Please design the shaft of a servo motor; we build 20,000 a year. Stations are in mm behind the mounting face.

- Output end: 19 h6 from -58 to -18, 5 × 5 × 25 key open to the tip, M5 thread 12 deep
- Oil seal for a 28 mm shaft; its lip runs between -6 and -1
- Front bearing 30 × 62 × 16, from 3.5; inner ring 40 outside. It locates the shaft both ways
- Rotor core, bore 30.05, 27 to 59, with a 2.66 mm pressed ring at each end; key 8 × 7 × 28
- Brake hub, bore 26.03, 74.5 to 88.4; key 8 × 7 × 14
- Rear bearing 20 × 47 × 14, from 115
- Encoder coupling: slot 3.92 wide, 4 deep, mouth at 132.8, 16 outside
- Retaining rings, all 1.2 thick: a spiral ring for a 30 mm shaft at the front bearing, DIN 471 rings for 26 and 20 mm at the hub and rear bearing

Loads: 490 N across the tip, 98 N along the axis, 13.8 N m from the motor, 23 N m from the brake. Hub and rear bearing must not creep rearward.

Everything slides on from one end or the other, so the diameters fall away from one collar: 30, 28 and 19 forward, and 30, 26, 20 and 15 rearward. The collar is 37 mm, less than the bearing's 40 mm inner ring, so it can't touch the seal. It fills the space between bearing and front ring.

The worst section is the 19 mm step: 490 × 40/673 = 29 MPa in bending and 23,000/1,347 = 17 MPa in torsion. C45 carries that without hardening. A 0.8 mm radius eases the corner.

The seal's track does need hardening. A lip wants at least 45 HRC; in soft, turned C45 it would wear a groove and leak. So the 28 mm land is induction-hardened to 55 HRC from -10 to its rear end, which leaves the corner at the 19 mm step soft and tough. It is then plunge-ground to Ra 0.2 to 0.8 µm, as a wheel that travels along the shaft could leave a spiral that pumps oil past the lip. The journals are ground after the hardening too, so that its distortion doesn't reach the bearings.

Grooves for retaining rings lie in front of the front bearing and behind the hub and rear bearing. Each faces a shoulder, so the parts are held both ways.

The shaft is turned from bar, its journals ground to 30.01 and 20.01 mm for a light press. Keyways are milled 3 mm deep at the output and 4 mm inside. The tail ends in a 4 mm tongue, 4 mm long, which nips in the coupling's slot.

CAD program (CadQuery, mm):

```python
"""Shaft."""

import cadquery as cq
from math import radians, tan

LEAD_IN = 0.5
GRIP = 0.02
PITCH = {3: 0.5, 4: 0.7, 5: 0.8, 6: 1}
TIP_Z, SHOULDER_Z, TIP_D, SHOULDER_D, TIP_THREAD = -58, -18, 19, 28, 12
OUTPUT_KEY = (5, 5, 25)
OUTPUT_KEY_DEPTH = 3
COLLAR_D, CORE_SEAT_D, HUB_SEAT_D, TAIL_D, TAIL_Z = 37, 30, 26, 15, 132
ROTOR_KEY, HUB_KEY, KEY_DEPTH = (8, 7, 28), (8, 7, 14), 4
TONGUE_W, TONGUE_L = 4, 4
FRONT_CLIP = 28.6
HUB_CLIP = 24.9
BEARING_CLIP = 19
CLIP_GROOVE = 1.3
B6206 = (30, 62, 16, 40)
B6204 = (20, 47, 14, 28.6)
FRONT_BEARING_Z = 3.5
REAR_BEARING_Z = 115
STACK_Z0 = 27
RING_T = 2.66
HUB_Z = 74.5
HUB_Z1 = 88.5
COLLAR_Z0, COLLAR_Z1 = FRONT_BEARING_Z + B6206[2], STACK_Z0 - RING_T
REAR_BEARING_Z1 = REAR_BEARING_Z + B6204[2]
KEYWAYS = [  # width (P9), floor above the axis, from, to; the output keyway runs out through the tip
    (OUTPUT_KEY[0] - GRIP, TIP_D / 2 - OUTPUT_KEY_DEPTH, TIP_Z - OUTPUT_KEY[0], TIP_Z + OUTPUT_KEY[2]),
    (ROTOR_KEY[0] - GRIP, CORE_SEAT_D / 2 - KEY_DEPTH, STACK_Z0 + 1, STACK_Z0 + 1 + ROTOR_KEY[2]),
    (HUB_KEY[0] - GRIP, HUB_SEAT_D / 2 - KEY_DEPTH, HUB_Z, HUB_Z + HUB_KEY[2]),
]


def slope(length, angle):
    return length * tan(radians(angle))


def half_section(points, z=0):
    """Half a section through the axis, as (radius, height above z), revolved."""
    return cq.Workplane("XZ", origin=(0, 0, z)).polyline(points).close().revolve(360, (0, 0, 0), (0, 1, 0))


def drilled_depth(thread, depth):
    return depth + 3 * PITCH[thread]


def tapped(thread, depth, z):
    """The room of a blind tapped hole, from z up."""
    core, floor = (thread - PITCH[thread]) / 2, drilled_depth(thread, depth)
    return half_section(
        [(0, 0), (thread / 2, 0), (thread / 2, depth), (core, depth), (core, floor), (0, floor + slope(core, 31))], z
    )


FRONT_CLIP_Z = FRONT_BEARING_Z - CLIP_GROOVE
JOURNAL_Z0, JOURNAL_Z1 = FRONT_CLIP_Z - 2.5, TAIL_Z - 0.2
FRONT_JOURNAL, REAR_JOURNAL = B6206[0] + 0.01, B6204[0] + 0.01  # the middle of k6
SHAFT_FRONT = [  # the seal's track, 28 across, is induction-hardened to 55 HRC from -10 rearward, and plunge-ground
    (TIP_D / 2 - 1, TIP_Z), (TIP_D / 2, TIP_Z + 1), (TIP_D / 2, SHOULDER_Z), (SHOULDER_D / 2 - LEAD_IN, SHOULDER_Z), (SHOULDER_D / 2, SHOULDER_Z + LEAD_IN),
    (SHOULDER_D / 2, JOURNAL_Z0), (FRONT_JOURNAL / 2, JOURNAL_Z0 + 1), (FRONT_JOURNAL / 2, COLLAR_Z0), (COLLAR_D / 2, COLLAR_Z0),
]
SHAFT_REAR = [
    (TAIL_D / 2 - LEAD_IN, TAIL_Z + TONGUE_L), (TAIL_D / 2, TAIL_Z + TONGUE_L - LEAD_IN), (TAIL_D / 2, JOURNAL_Z1),
    (REAR_JOURNAL / 2 - LEAD_IN, JOURNAL_Z1), (REAR_JOURNAL / 2, JOURNAL_Z1 - LEAD_IN), (REAR_JOURNAL / 2, REAR_BEARING_Z),
    (HUB_SEAT_D / 2 - LEAD_IN, REAR_BEARING_Z), (HUB_SEAT_D / 2, REAR_BEARING_Z - LEAD_IN), (HUB_SEAT_D / 2, HUB_Z),
    (CORE_SEAT_D / 2 - LEAD_IN, HUB_Z), (CORE_SEAT_D / 2, HUB_Z - LEAD_IN), (CORE_SEAT_D / 2, COLLAR_Z1), (COLLAR_D / 2, COLLAR_Z1),
]
CLIP_GROOVES = [(FRONT_CLIP, FRONT_CLIP_Z), (HUB_CLIP, HUB_Z1), (BEARING_CLIP, REAR_BEARING_Z1)]

shaft = half_section([(0, TIP_Z), *SHAFT_FRONT, *SHAFT_REAR[::-1], (0, TAIL_Z + TONGUE_L)])

# the corner between the tip and the shoulder
corner = cq.selectors.BoxSelector(
    (-TIP_D / 2 - 0.1, -TIP_D / 2 - 0.1, SHOULDER_Z - 0.1),
    (TIP_D / 2 + 0.1, TIP_D / 2 + 0.1, SHOULDER_Z + 0.1),
    boundingbox=True,
)
shaft = shaft.edges(corner).fillet(0.8)

for root, z in CLIP_GROOVES:
    shaft = shaft.cut(
        cq.Workplane("XY", origin=(0, 0, z)).circle(COLLAR_D / 2).circle(root / 2).extrude(CLIP_GROOVE)
    )

for width, floor, start, end in KEYWAYS:
    shaft = shaft.cut(
        cq.Workplane("ZX", origin=(0, floor, (start + end) / 2)).slot2D(end - start, width).extrude(KEY_DEPTH + 2)
    )

for side in (1, -1):
    shaft = shaft.cut(
        cq.Workplane("XY", origin=(0, side * (TONGUE_W + TAIL_D) / 2, TAIL_Z + TONGUE_L))
        .box(2 * TAIL_D, TAIL_D, 2 * TONGUE_L)
    )

shaft = shaft.cut(tapped(5, TIP_THREAD, TIP_Z))

result = shaft
```
